This beam carries the rail on which a plate carriage runs sideways in an imager. It is held at its right end only, because spring contacts must rise to the plate from below.
- Datum: middle of the rail, on its mounting face.
- Rail: 160 mm long, 9 mm wide, M3 holes every 20 mm, taking 3 mm of screw length under the head.
- Bearing block: 40 x 20 mm. It must stop with its centre 60 mm to the left.
- Post: a 5 mm plate whose face is 80 mm to the right. At the beam's front edge it reaches from 11.5 mm below to 9 mm above; further back it is taller.
- Carriage: underside 10 mm above.
- Below: resting contacts, tips 7.5 mm down, a motor, 7.35 mm down, and the guide pin of the contacts' lift, its head 7 mm down. The beam passes over all three.
- Free room: 28 mm in front, 24 mm behind, where a screw nut runs.
- Load: a 100 N hand on a plate 57 mm to the left and 100 mm in front.
- 200 a year.

The guide pin leaves 7 mm under the rail, so the beam is 6 mm thick there and clears the pin by 1 mm and the motor by 1.35 mm. That alone is too limp for a 167 mm cantilever. A rib, 6 mm wide and 9 mm high, therefore rises behind the rail. It clears bearing block and carriage by 1 mm each, and lifts the second moment of area from 522 to about 3,200 mm⁴.

A 100 N hand gives 100 x 137 = 13,700 N mm at the post. With a section modulus of 313 mm³, the stress is 44 MPa. The plate's 100 mm offset twists the beam and adds 22 MPa of shear. 6061-T6 yields at about 275 MPa.

Three M3 threads in the end face take the post's screws. One is up in the rib, where it resists bending best. Eight threads hold the rail, and M3 x 8 screws end 1 mm inside the underside. A pin hole 81.5 mm to the left takes a 3 mm dowel that stops the block.

The rail's seat and its threads are milled in one set-up.

CAD program (FreeCAD, mm):

```python
"""Stage beam."""

import FreeCAD as App
import Part
from FreeCAD import Vector

RIGHT = Vector(1, 0, 0)
UP = Vector(0, 0, 1)
PITCH = {3: 0.5, 4: 0.7, 5: 0.8, 6: 1, 10: 1.5}
DOWEL_HOLE = 2.98

RAIL_PITCH = 20
LONG_BLOCK = (40, 16)


def rail_screws(length):
    count = (length - 10) // RAIL_PITCH + 1
    return [Vector((k - (count - 1) / 2) * RAIL_PITCH, 0, 3) for k in range(count)]


SLAB = 6
X_TRAVEL = 120
X_RAIL_LENGTH = 160
POST_X = 80
POST_T = 5
BEAM_STOP = Vector(-X_TRAVEL / 2 - LONG_BLOCK[0] / 2 - 1.5, 0, -SLAB)
BEAM_SCREWS = [Vector(POST_X + POST_T, y, z) for y, z in ((-7, -3), (5, -3), (14, 4.5))]


def block(x, y, z):
    """A box between pairs of coordinates."""
    return Part.makeBox(x[1] - x[0], y[1] - y[0], z[1] - z[0], Vector(x[0], y[0], z[0]))


def rod(d, start, end, places, out=UP):
    """A cylinder along out at each place."""
    return [Part.makeCylinder(d / 2, abs(end - start), place + out * min(start, end), out) for place in places]


def tapped(places, out, m, grip, depth):
    """Threads that start grip below the screw heads, with the tap drill's run-out."""
    return (rod(m, -grip, -grip - depth, places, out)
            + rod(m - PITCH[m], -grip, -grip - depth - 2 * PITCH[m], places, out))


beam = block((-87, POST_X), (-12, 17), (-SLAB, 0))
beam = beam.fuse(block((-87, POST_X), (11, 17), (0, 9))).removeSplitter()
beam = beam.cut(rod(3, 0, -10, rail_screws(X_RAIL_LENGTH)))
beam = beam.cut(rod(DOWEL_HOLE, 0, SLAB, [BEAM_STOP]))
beam = beam.cut(tapped(BEAM_SCREWS, RIGHT, 3, POST_T, 8))

result = beam.removeSplitter()
Part.show(result)
```
